- Closes the upper end of a perforated tube in an upright muffler, so that the gas must leave through the tube's holes.
- Datum: the tube's end face. The tube is 53.4 mm outside and 50.4 mm inside.
- The surrounding shell has a 97 mm bore. At least 2,400 mm² must stay open round the dish for the gas.
- The open mouth of the next tube hangs 65 mm above the datum, and water drips from it. That water must not stand here or run into the lower tube, which leads to the engine.
- Steady gas pressure from below: up to 10 kPa, with pulses on top; up to 650 °C.
- 3,000 a year.

Pressure on the tube's 1,995 mm² opening gives only about 20 N, but it pulses. I therefore turn up the edge of the plate, which stiffens it. The piece is spun from 1.5 mm stainless 430, and its flat floor is welded to the tube's end.

The rim is 77 mm across and 16 mm high. It leaves π(48.5² − 38.5²) ≈ 2,730 mm² to the shell. The wall opens by about 1.5 mm a side toward the rim, so it leaves the spinning form easily.

The upturned edge catches drips, so the floor needs a drain. A 4 mm hole is drilled 31 mm from the centre. Its edge is 2.3 mm outside the tube, which leaves room beside the weld and lets the water fall past the tube.

The part in CadQuery (millimetres):

```python
"""Dish. Shuts the inlet core, so that the gas leaves through its holes; what drips in from above runs out beside the core."""

import math

import cadquery as cq

T = 1.5  # the usual sheet and tube wall
DRAW_R = 3
WEEP_D = 4
DISH_R, DISH_FLOOR_R, DISH_H = 38.5, 37, 16
DISH_WEEP_R = 31  # outside the core, so that no water runs into the engine

slope = math.atan2(DISH_H, DISH_R - DISH_FLOOR_R)  # of the side, from the floor

dish = (
    cq.Workplane("XZ")
    .polyline(
        [
            (0, 0),
            (DISH_FLOOR_R, 0),
            (DISH_R, DISH_H),
            (DISH_R - T * math.sin(slope), DISH_H + T * math.cos(slope)),
            (DISH_FLOOR_R - T * math.tan(slope / 2), T),
            (0, T),
        ]
    )
    .close()
    .revolve(360, (0, 0, 0), (0, 1, 0))
)

# the drawn corner, inside and outside
dish = dish.faces("|Z").faces(">Z").edges().fillet(DRAW_R)
dish = dish.faces("<Z").edges().fillet(DRAW_R + T)

weep = (
    cq.Workplane("XY", origin=(0, 0, -T))
    .moveTo(DISH_WEEP_R, 0)
    .circle(WEEP_D / 2)
    .extrude(DISH_H)
)

result = dish.cut(weep)
```
